We need a fixed axle for a belt wheel on a robot carriage. It stands out from a 12 mm aluminium plate. The plate's front face is the datum.

In that face is a recess of 14 mm diameter, 3 mm deep, with an M8 thread through its floor. The wheel turns on two ball bearings of 12 × 28 × 8 mm, with a 4 mm spacer between their inner rings. The first bearing starts 11 mm from the plate and the stack ends at 31 mm. A hardened washer of 8.4 × 16 × 3 mm lies on that end, under the head of an M8 screw. The inner rings measure 17.1 mm over their outside; everything beyond that diameter rotates.

The belt's middle is 26 mm from the plate. It carries up to 600 N and turns through 104° round the wheel, which loads the axle with 0.95 kN. Bearings must be replaceable. Two go in each robot, 400 a year.

I turn a hollow stepped pin and let one M8 screw, running through its 9 mm bore, clamp both the pin and the inner rings. The 11.99 mm seat lets the bearings slide on and off. It ends at 30 mm, 1 mm short of the stack, so that the screw clamps the rings and not the pin. A gap of 0.2 mm would be too little: each bearing may be 0.12 mm narrow, and with two such bearings the pin would stand 0.04 mm proud, take the washer and leave the rings loose. The 1 mm still leaves 0.76 mm for the tolerances of pin and spacer.

A 13.96 mm spigot centres the pin in the recess. The 20 mm foot spreads the tilting moment, 0.95 × 26 = 25 N m, over the plate. A 14.4 mm collar then touches only the inner ring and holds the foot 2 mm clear of the rotating parts.

That collar decides the material. The inner ring's corner takes 0.3 mm off the contact, which leaves π × (7.2² − 6.3²) = 38 mm². With about 15 kN of screw preload it sees 390 MPa, too near the yield of plain carbon steel. I choose 42CrMo4, blackened against rust.

The model, in CadQuery:

```python
"""Traverse idler pin. z = 0 is the plate's back; its front face, the datum, lies at z = 12."""

import cadquery as cq

CLEAR = {3: 3.4, 4: 4.5, 5: 5.5, 6: 6.6, 8: 9, 12: 13.5}
MOTOR_PLATE_T = 12
TEETH_FROM = 23
BEARING = (12, 28, 8, 17.1)
SCREW = 8
PIN_SPIGOT = 3
BEARING_GAP = 4


def turned_body(profile):
    """Revolves corners (radius, z) about z."""
    return cq.Workplane("XZ").polyline(profile).close().revolve(360, (0, 0), (0, 1))


def idler_pin_end(bearing):
    return TEETH_FROM + 2 * bearing[2] + BEARING_GAP


def idler_pin_profile(bearing, screw):
    """Spigot, foot, collar for the inner ring, and the sliding seat; its screw runs through it and clamps both inner rings."""
    seat, end, hole = bearing[0] / 2, idler_pin_end(bearing) - 1, CLEAR[screw] / 2  # the seat ends short of even the narrowest bearings
    spigot, foot, collar, z0 = seat + 0.98, seat + 4, seat + 1.2, MOTOR_PLATE_T - PIN_SPIGOT + 0.5
    return [(hole, z0), (spigot - 0.4, z0), (spigot, z0 + 0.4), (spigot, MOTOR_PLATE_T), (foot, MOTOR_PLATE_T), (foot, TEETH_FROM - 2), (collar, TEETH_FROM - 2), (collar, TEETH_FROM),
            (seat - 0.005, TEETH_FROM), (seat - 0.005, end - 0.4), (seat - 0.4, end), (hole, end)]


profile = idler_pin_profile(BEARING, SCREW)

result = turned_body(profile)
```
